A quadcopter's leg is a 6 mm rod that slides loosely into a plastic socket. Something must keep it from dropping out in flight, yet let a trainee pull it out by hand. The socket ends in a bead 12 mm across and 1 mm high; above the bead is a neck 10.6 mm across and 1.8 mm high. The rod comes out through the middle of the bead. The rod and its foot weigh under 10 g, but the motors shake them constantly. Grass and dust are normal. The aircraft has four legs, so 4,000 are needed a year.

One soft ring can do both jobs: hold on to the socket and grip the rod. I mould it in TPU, which stretches over the bead and can be stripped off the mould's core despite its inner lip.

The cup is 15 mm across and 4.5 mm high. Its lip is 11 mm across inside, so it catches 0.5 mm behind the bead all round and still clears the neck. The mouth flares to 12 mm to start it over the bead.

The 2 mm floor has a 5.6 mm hole for the 6 mm rod. That is a stretch of 7%, enough to hold a few grams by friction and still let go to a firm pull. The underside of the hole opens to 6.2 mm, so the rod finds its way in from below.

CAD program (FreeCAD, mm):

```python
"""Leg collar."""

import math

import FreeCAD as App
import Part
from FreeCAD import Vector

CONE_END_D = 12
ROD_D = 6
ROD_GRIP = 5.6
BEAD_H = 1
COLLAR_BARB = 0.5
COLLAR_D, COLLAR_H, COLLAR_FLOOR = 15, 4.5, 2

collar_r = COLLAR_D / 2 - 0.1
collar = Part.makeCone(collar_r, collar_r + COLLAR_H * math.tan(math.radians(1)), COLLAR_H)
collar = collar.makeFillet(0.8, [e for e in collar.Edges if e.CenterOfMass.z < 0.01])

bead, barb, top = CONE_END_D / 2, CONE_END_D / 2 - COLLAR_BARB, COLLAR_H - COLLAR_FLOOR
points = [(0, -COLLAR_FLOOR), (ROD_D / 2 + 0.1, -COLLAR_FLOOR), (ROD_GRIP / 2, 0.4 - COLLAR_FLOOR), (ROD_GRIP / 2, 0), (bead, 0), (bead, BEAD_H),
          (barb, BEAD_H + 0.2), (barb, top - 0.8), (bead, top), (0, top)]
profile = Part.Face(Part.makePolygon([Vector(x, 0, COLLAR_FLOOR + z) for x, z in points + points[:1]]))
bore = profile.revolve(Vector(0, 0, 0), Vector(0, 0, 1), 360)
collar = collar.cut(bore)

result = collar
Part.show(result)
```
